- The valve seat for cutting oil inside a cutter arbor. A sprung steel ejector lands on its upper face after each cut.
- Measured in mm up from the arbor's mouth: a 19.06 bore ends at a shoulder at 30. A 1 mm circlip sits in a groove from 24 to 25.1.
- Ejector: flat face 11.2 in diameter, free to wander 0.25 sideways.
- An 8 mm pilot pin slides through the seat, and oil must flow past it. The oil arrives through a 3 mm hole.
- The ejector strikes it at every breakthrough.
- One per arbor, 2,000 a year.

Steel landing on steel would need a ground or lapped face to seal. A seat in acetal gives a little under the ejector's edge, stands oil, and takes the blow at each breakthrough.

The hole is 10 mm. Round an 8 mm pilot that leaves 28 mm² for the oil, four times the 7 mm² of the hole that feeds it. It also leaves the ejector 0.6 mm of land, and 0.35 mm when the ejector lies fully to one side.

The outside is 19.14 mm, 0.08 mm over the arbor's bore, so the ring presses in and oil does not creep round it. It is 4.9 mm long and fills the space between circlip and shoulder. Both outer edges have a 0.4 mm chamfer to start the press. It is turned from rod.

CAD program (CadQuery, mm):

```python
"""Ejector seat. Z = 0 is its lower face, 25.1 up from the arbor's mouth."""

import cadquery as cq

WELDON = 19.06
WELDON_DEEP = 30

SEAT_CLIP = 24
SEAT_L = WELDON_DEEP - SEAT_CLIP - 1.1
SEAT_BORE = 10  # oil passes round a pilot of 8

result = (
    cq.Workplane("XY")
    .circle((WELDON + 0.08) / 2)
    .extrude(SEAT_L)
    .edges("%CIRCLE")
    .chamfer(0.4)
    .faces(">Z")
    .workplane()
    .hole(SEAT_BORE)
)
```
